- Inner housing of a brace's knee drive; keeps fingers and leads out of belt and lock. 30 a year.
- Datum: knee axis, x forward, y up; levels outward from the leg's middle, mm.
- Mounting plate's face, level 92, M3: (30, 99.5), (55, 66), (55, 22), (-19, 62).
- Cover: from level 102, y -70 to 110, 152 wide about x = -3, wall 2. M3 from the leg's side: (-66, 80), (-67, 14), (62, 42).
- Ratchet, radius 58, levels 82 to 87.6. The shank sweeps below and behind through 110°.
- Belt: knee axis to motor (0, 64).
- Spacers, 10 mm: (-28, 100), (41, 52). M5 screw head on the mounting plate, 9.5 wide, 2.8 high: (10, 98).
- Thigh cuff: needs the room under level 88, ahead of the axis and above y = 74.
- Lock fork, 17 × 15 × 9, x -20 to -3, about y = 85.5 and level 100, moves 10 forward. Its solenoid, 32 × 18 × 16, lies ahead of it from x = 19, levels 92 to 108. Two switches, 6 × 12 × 3, from level 106: (-4, 82), (6, 82).
- Hand lever, 6 thick, from level 102.2, on the first spacer: swings 32°, with a sprung 4 mm ball.
- Leads: from above, x = -6, 22 × 11, levels 94 to 105.

One piece has to be wall, guard, switch holder and cable duct. At 30 a year no mould pays for that, so I sinter it from PA12 powder, which makes the undercuts free.

A 2 mm wall runs only along front and top, because the shank needs the rest open. Below and behind, a drum of 60 mm inner radius and a bulkhead shut the ratchet in with 2 mm to spare; in front the drum is cut away, and the wall stands before the ratchet. A 1.5 mm deck covers the space round the belt. A fence and hood keep the leads off the fork, and pockets in the hood set both switches at their height.

The hand lever lies on the deck between two 5 mm pegs that end its swing. A 4.4 mm bore beside it holds ball and spring. A lip 1.5 mm high locates the cover, and a clip with two slots grips two of the leads. Four bosses stand on the mounting plate, so the screws press on solid nylon.

The model, in CadQuery:

```python
"""Pod base, the housing under the cover. x and y run from the knee axis; z = 0 is level 73.7, and z points outward."""

import math
import cadquery as cq

WALL = 2  # covers
CLEAR = {2: 2.4, 2.5: 2.9, 3: 3.4, 4: 4.5, 5: 5.5}  # ISO 273 clearance holes
UPRIGHT_AT = 88
UPRIGHT_T = 4
UPRIGHT_W = 40
POSTS = [(-28, 100), (41, 52), (10, 98)]
SPACER_D = 10
CHASSIS_FOOT = 11
CRANK_PIVOT = (-13, 99)
CRANK_L, OVER_CENTRE = 15, 4
STROKE = 10
SOLENOID_UP = 85.5
SOLENOID_SIZE = (32, 18, 16)
FORK_BACK, FORK_FRONT, FORK_H, FORK_T = 6, 11, 15, 9
LOCK_SPRING_FITTED = 22
SWITCH_SIZE = (6, 12, 3)
SWITCH_AT = 106
FORK_MAGNET_XY = (7, -3.5)
SWITCH_STROKES = (3, 13.2)  # each is on within 3.8 of its stroke: the first while the pawl lies in any tooth (0 to 6.1), the second once it clears the tips (8.9)
LEVER_AT = 102.2
LEVER_T = 6
LEVER_W = 10
LEVER_ANGLE = -56
LEVER_SWING = 32
LEVER_HUB_R = 7.5
LEVER_NOSE = (20, 175.5)
LEVER_NOSE_R = 6
LEVER_STOP_D = 5
DETENT_R = 17
DETENT_ANGLE = -134
DETENT_DEPTH = 0.7
BALL_D = 4
DETENT_SPRING_D = 4
DETENT_SPRING_WIRE = 0.6
DETENT_SPRING_FITTED = 13
LEAD_D = 2.5
RIM_AT, POD_X = 102, -3
POD_ROWS = [(-70, 46, 15), (-50, 55, 28), (-25, 65, 41), (0, 72, 49), (30, 76, 52), (58, 76, 52), (82, 74, 50), (110, 71, 45)]
POD_ENDS = 10, 19  # edge radii below and above
BASE_AT, BASE_RING_T, BASE_RING_W, BASE_WALL_FOOT, BASE_STEP = 73.7, 2.5, 9, -52, (74, 88)
DECK_T, DECK_R, FENCE_T = 1.5, 40, 1.5
SHROUD_R, SHROUD_AT, BULKHEAD_X, BULKHEAD_TOP = 60, 82.6, -24.5, 90.5  # inner faces; the bulkhead stays a finger's 25 from the shank's cover when the knee is fully bent
CLIP_XY = (-49, 65)
CLIP_PITCH = 4
CLIP_H = 9
BASE_SCREWS, COVER_SCREWS = [(30, 99.5), (55, 66), (55, 22), (-19, 62)], [(-66, 80), (-67, 14), (62, 42)]
BOX_AT = UPRIGHT_AT + UPRIGHT_T
DUCT_X = -6
DUCT_W = 22
DUCT_AT = 94


def sin(angle):
    return math.sin(math.radians(angle))


def cos(angle):
    return math.cos(math.radians(angle))


def step(point, length, angle):
    return point[0] + length * sin(angle), point[1] + length * cos(angle)


TOGGLE_PIN = step(CRANK_PIVOT, CRANK_L, 180 + OVER_CENTRE)
SOLENOID_X = TOGGLE_PIN[0] + FORK_FRONT + LOCK_SPRING_FITTED
PLUNGER_AT = BOX_AT + SOLENOID_SIZE[2] / 2
MAGNET_XY = TOGGLE_PIN[0] + FORK_MAGNET_XY[0], SOLENOID_UP + FORK_MAGNET_XY[1]
SWITCHES = [step(MAGNET_XY, stroke, 90) for stroke in SWITCH_STROKES]
LEVER_PIVOT, DETENT_AT, BALL_R = POSTS[0], LEVER_AT + LEVER_T / 2, DETENT_R + BALL_D / 2 - DETENT_DEPTH
LEVER_STOPS = [step(step(LEVER_PIVOT, *LEVER_NOSE), LEVER_NOSE_R + LEVER_STOP_D / 2, -110),
               step(step(LEVER_PIVOT, 30, LEVER_ANGLE - LEVER_SWING), (LEVER_W + LEVER_STOP_D) / 2, LEVER_ANGLE - LEVER_SWING - 90)]
DETENT_SEAT = BALL_R + math.sqrt(BALL_D ** 2 - (DETENT_SPRING_D - 2 * DETENT_SPRING_WIRE) ** 2) / 2  # where the spring lies on the ball
DETENT = cq.Plane(origin=(*LEVER_PIVOT, DETENT_AT - BASE_AT),
                  xDir=(cos(DETENT_ANGLE), -sin(DETENT_ANGLE), 0),
                  normal=(sin(DETENT_ANGLE), cos(DETENT_ANGLE), 0))  # Z from the lever's pivot through the ball


def even(rows, count, weights=(1, 1, 1)):
    """Rows at even steps, on curves that pass through the given ones and never overshoot them."""
    steps = [math.hypot(*(w * (v - u) for w, u, v in zip(weights, a, b))) for a, b in zip(rows, rows[1:])]
    rates = [[(v - u) / h for u, v in zip(a, b)] for a, b, h in zip(rows, rows[1:], steps)]
    slopes = [rates[0], *([2 * p * q / (p + q) if p * q > 0 else 0 for p, q in zip(a, b)] for a, b in zip(rates, rates[1:])), rates[-1]]
    out = []
    for i in range(count):
        s, k = i * sum(steps) / (count - 1), 0
        while k < len(steps) - 1 and s > steps[k]:
            s, k = s - steps[k], k + 1
        t, h = s / steps[k], steps[k]
        out.append([(1 + 2 * t) * (1 - t) ** 2 * a + t * (1 - t) ** 2 * h * p + t * t * (3 - 2 * t) * b + t * t * (t - 1) * h * q
                    for a, b, p, q in zip(rows[k], rows[k + 1], slopes[k], slopes[k + 1])])
    return out


def pod_rows(inset):
    """The pod's rows, drawn in by inset, with both ends rounded."""
    fine = even(POD_ROWS, 181, (1, 0, 0))

    def row(up, edge=0):
        k = min(max(sum(r[0] <= up for r in fine), 1), len(fine) - 1)
        a, b = fine[k - 1], fine[k]
        half, crown = (a[i] + (up - a[0]) * (rate := (b[i] - a[i]) / (b[0] - a[0])) - inset * math.hypot(1, rate) - edge for i in (1, 2))
        return up, half, crown

    def end(up, way, radius):
        radius = max(radius - inset, 1.5)
        return [row(up + way * (inset + radius * (1 - cos(a))), radius * (1 - sin(a))) for a in range(9, 91, 9)]

    low, high = POD_ROWS[0][0], POD_ROWS[-1][0]
    return even([*end(low, 1, POD_ENDS[0]), *(row(up) for up in range(low + 16, high - 24, 10)), *end(high, -1, POD_ENDS[1])[::-1]], 40)


def pod(inset, z0, z1):
    """The pod's outline, drawn in by inset, as a solid from z0 to z1."""
    rows = pod_rows(inset)
    front, back = ([(POD_X + way * half, up) for up, half, _ in rows] for way in (1, -1))
    knots = list(range(len(rows)))
    return (
        cq.Workplane("XY", origin=(0, 0, z0))
        .spline(front, parameters=knots)
        .lineTo(*back[-1])
        .spline(back[::-1], parameters=knots)
        .close()
        .extrude(z1 - z0)
    )


def rods(points, diameter, foot=-60, top=60, plane="XY"):
    return cq.Workplane(plane).workplane(offset=foot).pushPoints(points).circle(diameter / 2).extrude(top - foot)


def block(x0, x1, y0, y1, z0=-200, z1=200, plane="XY"):
    return (
        cq.Workplane(plane)
        .workplane(offset=z0)
        .moveTo((x0 + x1) / 2, (y0 + y1) / 2)
        .rect(x1 - x0, y1 - y0)
        .extrude(z1 - z0)
    )


def lock_shroud():
    """A drum round the ratchet, open in front, and a bulkhead behind the pawl. A disc on the shank closes them from the leg's side; the rest of the shank runs round outside."""
    deck, edge = RIM_AT - DECK_T - BASE_AT, SHROUD_AT - BASE_AT
    return (
        rods([(0, 0)], 2 * (SHROUD_R + WALL), edge, deck)
        .cut(block(BULKHEAD_X, 90, CHASSIS_FOOT + 1.5, 90))
        .union(block(BULKHEAD_X - WALL, BULKHEAD_X, 0, BULKHEAD_TOP, 0, deck))
        .cut(rods([(0, 0)], 2 * SHROUD_R))
    )


rim, ring, seat, duct = (at - BASE_AT for at in (RIM_AT, RIM_AT - BASE_RING_T, BOX_AT, DUCT_AT))
top, roof, switch = POD_ROWS[-1][0], PLUNGER_AT + FORK_T / 2 + 0.5 - BASE_AT, SWITCH_AT - BASE_AT
rear, low, high = TOGGLE_PIN[0] - FORK_BACK - 1, SOLENOID_UP - FORK_H / 2 - 2, SOLENOID_UP + FORK_H / 2 + 1.5  # the fork's room
(post_x, post_y), bore_end = LEVER_PIVOT, DETENT_SEAT + DETENT_SPRING_FITTED

# wall along the front and the top; the shank swings out below and behind
wall = (
    pod(2.5, 0, ring)
    .cut(pod(2.5 + WALL, 0, ring))
    .intersect(
        cq.Workplane("XY")
        .polyline([(0, BASE_WALL_FOOT), (90, BASE_WALL_FOOT), (90, top), (post_x, top), (post_x, post_y), (0, post_y)])
        .close()
        .extrude(ring)
    )
    .cut(block(-90, UPRIGHT_W / 2 + 3, top - 10, top, z1=seat + 0.3))  # for the mounting plate
    .cut(block(0, 90, BASE_STEP[0], top, z1=BASE_STEP[1] - BASE_AT))  # for the thigh cuff
)

flange = (
    pod(0.8, ring, rim)
    .cut(pod(BASE_RING_W, ring, rim))
    .union(rods(COVER_SCREWS, 12, ring, rim))
    .union(
        cq.Workplane("XY", origin=(0, 0, ring))
        .pushPoints([(x + 4, y) for x, y in BASE_SCREWS[:3]])  # the last stands on the deck
        .slot2D(17, 9)
        .extrude(BASE_RING_T)
    )
)

# deck that keeps fingers from the belt
deck = (
    pod(BASE_RING_W - 1, rim - DECK_T, rim)
    .cut(rods([(0, 0)], 2 * DECK_R))
    .cut(
        cq.Workplane("XY")
        .polyline([(-22, 0), (-13, low), (rear, low), (rear, high + 0.5), (52, high + 0.5), (52, low), (13, low), (22, 0)])
        .close()
        .extrude(60)
    )
)

# lip that locates the cover
lip = (
    pod(WALL + 0.6, rim, rim + 1.5)
    .cut(pod(WALL + 2.2, rim, rim + 1.5))
    .cut(rods([*COVER_SCREWS, BASE_SCREWS[0]], 18))
)

base = (
    wall.union(flange)
    .union(deck)
    .union(lock_shroud())
    .union(lip)
    .cut(block(-90, DUCT_X, post_y - LEVER_W / 2, top, rim))  # the release lever lies on the deck
    .union(rods([LEVER_PIVOT], 2 * LEVER_HUB_R - 0.4, seat + 0.3, rim))
    .cut(rods(POSTS[:2], SPACER_D + 0.8))
    .cut(block(DUCT_X - DUCT_W / 2, DUCT_X + DUCT_W / 2, high, top, duct))  # well in which the leads rise; the cover closes it
    # fence and hood that keep them from the fork
    .union(block(rear - FENCE_T, SOLENOID_X - 1, high, high + FENCE_T, seat + 0.3, rim))
    .union(block(rear + STROKE / 2 + 2, SOLENOID_X - 1, high, high + FENCE_T, rim, switch + 1.2))
    .union(block(rear + STROKE + 2, SOLENOID_X - 1, low - 1, high, roof, switch + 1.2))
    .cut(rods(POSTS[2:], 11, top=seat + 3.5))
    .cut(
        cq.Workplane("XY", origin=(0, 0, switch))
        .pushPoints(SWITCHES)
        .rect(SWITCH_SIZE[0] + 0.4, SWITCH_SIZE[1] + 2.4)
        .extrude(3)
    )
    .union(rods(LEVER_STOPS, LEVER_STOP_D, rim, rim + LEVER_T))
    # housing of the lever's detent
    .union(block(-BALL_D, BALL_D, -BALL_D, DETENT_AT - RIM_AT, DETENT_R + 0.4, bore_end + WALL, DETENT))
    .cut(rods([(0, 0)], BALL_D + 0.4, DETENT_R, bore_end, DETENT))
)

# clip that grips the knee and shank leads
clip = cq.Workplane("XY", origin=(*CLIP_XY, rim)).rect(2 * CLIP_PITCH + 3, 6).extrude(CLIP_H)
slots = (
    cq.Workplane("XY", origin=(*CLIP_XY, rim + CLIP_H))
    .pushPoints([(k * CLIP_PITCH / 2, 0) for k in (-1, 1)])
    .rect(LEAD_D - 0.1, 6)
    .extrude(-4.5)
)

base = (
    base.union(clip)
    .cut(slots)
    .union(rods(BASE_SCREWS, 7.6, seat, rim))
    .cut(rods(BASE_SCREWS, CLEAR[3]))
    # clearance holes for ISO 10642 screws whose heads lie in the ring's lower face
    .copyWorkplane(cq.Workplane("YX", origin=(0, 0, ring)))
    .pushPoints([(y, x) for x, y in COVER_SCREWS])
    .cskHole(CLEAR[3], 2 * (1.12 * 3 + 0.05), 90)
)

result = base
```
